- Half of a two-part handle for camping cookware; its partner closes against it.
- Datum: a point on the 4 mm wire's axis, 116 mm back from its tip; y toward the tip. The last 8 mm of wire are flattened to 7.8 × 1.6 mm, lying flat.
- Closed, the partner's far face lies 12 mm to the side of the wire, and its near face 12.4 mm.
- The partner has sockets 5 mm deep and 2.1 mm high, level with the wire: 13.6 mm long at y 31.5 and 11.2 mm long at y 124. The far one has a sprung floor with a window from 1.8 to 4.3 mm in.
- Folded away, a 2.9 mm hole in the partner's back, 2.6 mm deep, faces this grip at y 123, 9.6 mm from the wire.
- Room: 5.4 mm below the wire's axis, 5.6 mm above.
- Load: 12.5 N lifting; 93 N lengthwise between the halves while pouring.
- Stove heat, water.
- 100,000 a year.

The grip has to insulate the hand, join its partner and stay on the wire. I mould heat-stabilised PA6-GF30 straight over the wire, whose flattened end then locks it. It is 4 mm high above the axis and 3.8 mm below, inside the room given.

Two pads reach toward the partner, with a narrow waist between them. The far pad stands at 12 mm and meets first; the near one is held back to 11.6 mm, so it can't keep the catch open. Each carries a tab 4.5 mm long, 10 mm wide and 1.8 mm thick, with chamfers to lead it in. The far tab has the tighter socket and takes the 93 N, about 5 MPa in shear. A 0.8 mm pip beneath it clicks into the window.

On the back, a 3.6 mm peg bridges the 3.8 mm gap to the folded partner, and its 2.6 mm tip keeps the two level. Small holes below and behind are left by the pins that hold the wire in the mould.

The model, in CadQuery:

```python
"""Tab grip."""

import cadquery as cq

POT_T, PAN_T = 1.21, 0.91  # sheet gauges of the pot and the pan
POT_R, POT_H = 82, 103  # inside radius, height
LID_H = 4
WIRE_D = 4
ARM = 116  # from the pivot to the tip
FLAT_L, FLAT_CORNER = 8, 0.1  # the flattened tip keys the grip
FLAT_T, FLAT_W, FLAT_RUN = 0.4 * WIRE_D, 1.96 * WIRE_D, 1.2 * WIRE_D
SLEEVE_X, SLEEVE_OUT = 12, 6.5  # axis from the middle and from the wall
GRIP_T, SPINE_H, DRAFT = 4, 3.8, 1  # above and below the wire's axis; degrees
GRIP_START, GRIP_END, SPINE_END = 7.5, 133.5, ARM + 3
PAD_W, WAIST_W, BULGE_W = SLEEVE_X, 4.2, 5.8
NEAR_PAD_W = PAD_W - 0.4  # relieved, so that the far pads meet first
NEAR_PAD_END, FAR_PAD_START, BULGE_END = 41, 109, 126.5
WAIST = [(NEAR_PAD_W, NEAR_PAD_END), (8, NEAR_PAD_END), (WAIST_W, 51), (WAIST_W, 104.5), (PAD_W, FAR_PAD_START)]
BACK = [(-BULGE_W, BULGE_END), (-BULGE_W, 112), (-WAIST_W, 100), (-WAIST_W, GRIP_START)]
WAIST_BLENDS, BACK_BLEND, TIP_KNEE = [3, 20, 14], 40, (3, 132)
BACK_R, WAIST_R, SPINE_R, EDGE_R = 2.5, 1.2, 2, 0.6
GROOVE, GROOVE_DEPTH = [(PAD_W + 1, 24), (PAD_W + 1, 28), (2.5, 17)], 1
SUPPORTS, SUPPORT_STEP = (44, 70, 96), 5  # holes left by the pairs of pins that hold the wire in the mould
UNDER_PIN_D, SIDE_PIN_D = 3.6, 2.6  # the hollow ends of a pair reach more than half round the wire
TAB_W, TAB_T, TAB_L, TAB_CORNER = 4.5, 1.8, 10, 1.2
TAB_LEAD = (0.6, 0.8)  # chamfers above and below the tip lead a tab into its socket
NEAR_TAB_Y, FAR_TAB_Y = 31.5, 124
TABS = [(NEAR_PAD_W, NEAR_TAB_Y), (PAD_W, FAR_TAB_Y)]
PIP_H, PIP_L = 0.8, 1.6  # detent under the far tab
PIP = [(1.9, 0), (2.7, PIP_H), (2.8, PIP_H), (3.7, 0)]  # from the pad's face: it holds at 45 degrees and leads in at 42
PEG_Y, PEG_D, PEG_L = 123, 3.6, 5
PIN_D = 2.6
PIN_L = 2.2
PIN_NOSE = 1
SKIRT = 2.6
PEG_SEAT = cq.Location((-BULGE_W, PEG_Y, 0), (0, 1, 0), 90)
TOE_IN = 2  # degrees that the pot's stowed arms lean together
SWING_GAP = 1.6  # room for the grips to swing under the pan and over the lid
PAN_Z = SPINE_H + GRIP_T + SWING_GAP
POT_Z = PAN_Z + PAN_T
RIM_Z = POT_Z + POT_H
ARM_Z = RIM_Z + LID_H + SWING_GAP + SPINE_H
POT_ARMS = [
    cq.Location((side * SLEEVE_X, -POT_R - POT_T - SLEEVE_OUT, ARM_Z), (0, 0, 1), side * TOE_IN) for side in (-1, 1)
]


def make_pot_wire():
    """The wire's straight arm, from the pivot to the flattened tip."""
    flat_start = ARM - FLAT_L
    round_end = flat_start - FLAT_RUN
    neck = cq.Sketch().rect(WIRE_D + FLAT_CORNER, WIRE_D + FLAT_CORNER).vertices().fillet(WIRE_D / 2).reset()
    flat = cq.Sketch().rect(FLAT_W, FLAT_T).vertices().fillet(FLAT_CORNER).reset()
    wire = cq.Workplane("XZ").circle(WIRE_D / 2).extrude(-round_end)
    flare = (
        cq.Workplane("XZ", origin=(0, round_end, 0))
        .placeSketch(neck, flat.moved(cq.Location((0, 0, -FLAT_RUN))))
        .loft()
    )
    tip = cq.Workplane("XZ", origin=(0, flat_start, 0)).placeSketch(flat).extrude(-FLAT_L)
    return wire.union(flare).union(tip)


def blended_outline(points, blends):
    """A closed outline, with (corner, radius) pairs for the corners to round."""
    outline = cq.Sketch().polygon(points + points[:1])
    for (x, y), radius in blends:
        outline = outline.reset().vertices(cq.NearestToPointSelector((x, y, 0))).fillet(radius)
    return outline.reset()


def grip_spine():
    """The rib under a grip that holds the wire."""
    front = [(-x, y) for x, y in reversed(BACK)]
    outline = blended_outline(BACK + front, [(p, BACK_BLEND) for p in BACK[1:-1] + front[1:-1]])
    spine = (
        cq.Workplane("XY")
        .placeSketch(outline)
        .extrude(-SPINE_H, taper=DRAFT)
        .faces("<Z")
        .edges("not |X")
        .fillet(SPINE_R)
    )
    core = cq.Workplane("XY", origin=(SKIRT - BULGE_W, SPINE_END, -2 * SPINE_H)).box(
        PAD_W, PAD_W, 2 * SPINE_H, centered=False
    )
    return spine.cut(core)  # cored out beyond the wire


def side_pins(out=BULGE_W):
    """The mould's pins that hold the wire from the grip's back."""
    return (
        cq.Workplane("YZ")
        .pushPoints([(y + SUPPORT_STEP, 0) for y in SUPPORTS])
        .circle(SIDE_PIN_D / 2)
        .extrude(-out)
    )


def grip_body():
    """What both grips share, with the pads toward +x."""
    # two pads and the waist
    outline = blended_outline(
        BACK + [(NEAR_PAD_W, GRIP_START)] + WAIST + [(PAD_W, GRIP_END), TIP_KNEE],
        [(p, BACK_BLEND) for p in BACK[1:-1]] + list(zip(WAIST[1:-1], WAIST_BLENDS)),
    )
    grip = cq.Workplane("XY").placeSketch(outline).extrude(GRIP_T, taper=DRAFT)
    grip = grip.faces(">Z").edges().filter(lambda e: e.Center().x < 1 - WAIST_W).fillet(BACK_R)
    grip = (
        grip.faces(">Z")
        .edges()
        .filter(lambda e: e.Center().x > 0 and NEAR_PAD_END - 1 < e.Center().y < FAR_PAD_START + 1)
        .fillet(WAIST_R)
    )
    grip = (
        grip.faces(">Z")
        .edges()
        .filter(lambda e: not GRIP_START + 1 < e.Center().y < BULGE_END or e.Center().x > NEAR_PAD_W - 1)
        .fillet(EDGE_R)
    )
    # thumb groove
    groove = cq.Workplane("XY", origin=(0, 0, GRIP_T)).polyline(GROOVE).close().extrude(-GROOVE_DEPTH)
    under_pins = cq.Workplane("XY").pushPoints([(0, y) for y in SUPPORTS]).circle(UNDER_PIN_D / 2).extrude(-SPINE_H)
    return grip.cut(groove).union(grip_spine()).cut(under_pins).cut(side_pins())


def tab():
    """One tab, centred on the pad's face and pointing to -x."""
    rise, run = TAB_LEAD
    half = [(TAB_W, TAB_T / 2), (run - TAB_W, TAB_T / 2), (-TAB_W, TAB_T / 2 - rise)]
    side = cq.Workplane("XZ").polyline(half + [(x, -z) for x, z in reversed(half)]).close().extrude(TAB_L, both=True)
    return cq.Workplane("XY").box(2 * TAB_W, TAB_L, TAB_T).edges("|Z").fillet(TAB_CORNER).intersect(side)


def peg():
    """The spacer between the stowed grips, with its pin along z."""
    return (
        cq.Workplane("XY", origin=(0, 0, -PEG_L))
        .circle(PEG_D / 2)
        .extrude(PEG_L)
        .faces(">Z")
        .workplane()
        .circle(PIN_D / 2)
        .extrude(PIN_L)
        .faces(">Z")
        .edges()
        .fillet(PIN_NOSE)
    )


grip = grip_body().mirror("YZ")
for x, y in TABS:
    grip = grip.union(tab().translate((-x, y, 0)))
# detent
pip = (
    cq.Workplane("XZ", origin=(0, FAR_TAB_Y, 0))
    .polyline([(-PAD_W - x, -TAB_T / 2 - z) for x, z in PIP])
    .close()
    .extrude(PIP_L / 2, both=True)
)
grip = grip.union(pip)
peg_place = POT_ARMS[0].inverse * POT_ARMS[1] * PEG_SEAT  # in line with its hole when stowed
grip = grip.union(cq.Workplane(obj=peg().val().moved(peg_place)))

result = grip.cut(make_pot_wire())
```
